Users of a biosafety cabinet work on a loose surface that carries 23 kg, catches a 4 litre spill, lifts out without tools and goes into an autoclave. It lies between walls 1,232 mm apart; measured forward from the cabinet's rear face and up from its base, its supports are level at 64.5, a ledge from 75 to 96 at the rear and a box rail from 566 to 606 at the front, where a grille begins at 587. Two lifting knobs, each on a sealing washer and held by an M5 screw from below, stand 550 mm either side of the middle and 527 forward, and the surface is wiped with ethanol or with bleach and rinsed, at 2,000 a year.

A spill should stay where it can be wiped up, so the work surface is a dish with no seam or weld to trap dirt. I draw it in one stroke from 1.5 mm 304 stainless, then trim it and pierce the two 5.5 mm knob holes. The steel stands bleach, if rinsed, and the autoclave. Left as trimmed, the edge and its four square corners would be sharp and could cut a gloved hand that lifts the tray out, so I round the corners to 5 mm and break the edge by 0.3 mm all round, above and below.

The dish is 12 mm deep. At mid-depth it measures about 450 x 1,164 mm, so it holds some 6 litres, more than the 4 litre spill. Its walls slope at 45 degrees, with 30 mm corners and bends of 6 mm inside radius; the sheet draws more easily that way, and a cloth reaches everywhere.

Outside, the tray is 506 x 1,220 mm, which leaves 6 mm at each wall and 2 mm to the grille. A flat rim of 22 mm rests on the ledge and the rail, overlapping them by 17 and 19 mm. How far it bends under 23 kg on one spot is to be tested.

The model, in FreeCAD:

```python
"""Tray. Seamless dished work surface; with trim stock it is the shape as drawn, before piercing.

The origin is the middle of the tray, on top of its rim: 332 forward of the cabinet's rear face and 66 above its base.
x runs toward the rear, y along the tray and z up.
"""

from math import radians, tan

import FreeCAD as App
import Part
from FreeCAD import Vector

SIDES = 1, -1
T = 1.5
TRAY_L, TRAY_W, TRAY_RIM, DISH = 1220, 506, 22, 12
CORNER_R, EDGE_BREAK = 5, 0.3  # a gloved hand meets the trimmed edge
KNOB_AT = [(-195, k * 550) for k in SIDES]


def holes(shape, d, places, reach=6):
    return shape.cut([Part.makeCylinder(d / 2, 2 * reach, p - Vector(0, 0, reach)) for p in places])


def block(length, width, z0, z1):
    return Part.makeBox(length, width, z1 - z0, Vector(-length / 2, -width / 2, z0))


def dish(z, grow):
    """Rounded block with 45 degree flanks below z, standing T / 2 proud above it."""
    bottom = z - DISH
    body = block(TRAY_W - 2 * (TRAY_RIM - grow), TRAY_L - 2 * (TRAY_RIM - grow), bottom, z + T / 2)
    body = body.makeFillet(30 + grow, [e for e in body.Edges if e.BoundBox.ZLength > 1])
    return body.makeChamfer(DISH, [e for e in body.Edges if e.CenterOfMass.z < bottom + 0.1])


trim = 0

tray = block(TRAY_W + 2 * trim, TRAY_L + 2 * trim, -T, 0)
tray = tray.fuse(dish(-T, T * tan(radians(22.5)))).removeSplitter()
tray = tray.cut(dish(0, 0))

for z, radius in ((0, 6 + T), (-T, 6), (-DISH, 6), (-DISH - T, 6 + T)):
    # the dish's outline at this level, without the outer edges of the sheet
    outline = [
        e for e in tray.Edges
        if abs(e.CenterOfMass.z - z) < 0.1
        and abs(e.CenterOfMass.x) < TRAY_W / 2 - 1
        and abs(e.CenterOfMass.y) < TRAY_L / 2 - 1
    ]
    tray = tray.makeFillet(radius, outline)

if not trim:
    corners = [
        e for e in tray.Edges
        if abs(e.CenterOfMass.x) > TRAY_W / 2 - 1
        and abs(e.CenterOfMass.y) > TRAY_L / 2 - 1
    ]
    tray = tray.makeFillet(CORNER_R, corners)
    # the sheet's outer edges, above and below, without the upright ones at the corners
    rim = [
        e for e in tray.Edges
        if e.BoundBox.ZLength < 1
        and (abs(e.CenterOfMass.x) > TRAY_W / 2 - CORNER_R
             or abs(e.CenterOfMass.y) > TRAY_L / 2 - CORNER_R)
    ]
    tray = tray.makeFillet(EDGE_BREAK, rim)
    tray = holes(tray, 5.5, [Vector(*at, -DISH) for at in KNOB_AT])

result = tray
Part.show(result)
```
